- One of four cranks that raise a mower's cutting deck and keep it level.
- Datum: the axis of a 20 mm cross shaft, to which the crank is fixed.
- Deck pin: 120 mm from the axis. Tie-rod pin: 75 mm from it, at 90° to the first.
- Both 10 mm pins run in flanged bushes, 14 mm outside with a press fit. The bushes' flanges are 19 mm across and lie on opposite faces.
- The deck's hanger and the tie rod run 6 mm from the crank's faces.
- Motion: 42° either side of level, slowly.
- Worst load: a deck caught at one corner, 1,500 N on the deck pin; 1,200 N on the tie-rod pin.
- Wet grass and grit.
- 1,200 a year, four per mower.

The forces act only 11 mm to the side of the crank's middle plane, so a flat plate will do. I cut it by laser from 5 mm S235, which welds readily to the shaft.

The caught deck governs. Just outside the hub, 17 mm from the axis, the arm is about 33 mm high and carries 1,500 N × 103 mm = 155 N m. That gives about 171 MPa in bending. With the twist from the 11 mm offset it is at most about 207 MPa, against a yield of 235. The shorter lever sees about 80 MPa there.

Both limbs taper from a 17 mm hub radius to 13 mm round the pins, following the moment. A 25 mm fillet joins them in the inner corner. The pin ends keep 6 mm of metal round each bush.

The shaft hole is 20.3 mm, so the crank slides to its place before welding. The two 14 mm holes are reamed, because a laser-cut edge is too rough and tapered for a press fit.

The part in OpenSCAD (millimetres):

```openscad
// Bell crank. The arm along x carries the deck, the lever along y the tie rod.

$fn = 96;

LIFT_D = 20;
ARM = 120;
LEVER = 75;
LINK_T = 5;
LINK_END_R = 13;
LINK_HUB_R = 17;
BUSH_D = 14;
FILLET_R = 25;


// The face inside a belt that runs round circles [x, y, radius].
module wrap(circles) {
    hull()
        for (c = circles)
            translate([c[0], c[1]])
                circle(r = c[2]);
}


module plate() {
    difference() {
        // Round the inner corner between the arm and the lever.
        offset(r = -FILLET_R)
            offset(delta = FILLET_R) {
                wrap([[0, 0, LINK_HUB_R], [ARM, 0, LINK_END_R]]);
                wrap([[0, 0, LINK_HUB_R], [0, LEVER, LINK_END_R]]);
            }
        circle(r = LIFT_D / 2 + 0.15);
        for (p = [[ARM, 0], [0, LEVER]])
            translate(p)
                circle(d = BUSH_D);
    }
}


module crank() {
    linear_extrude(height = LINK_T)
        plate();
}

crank();
```
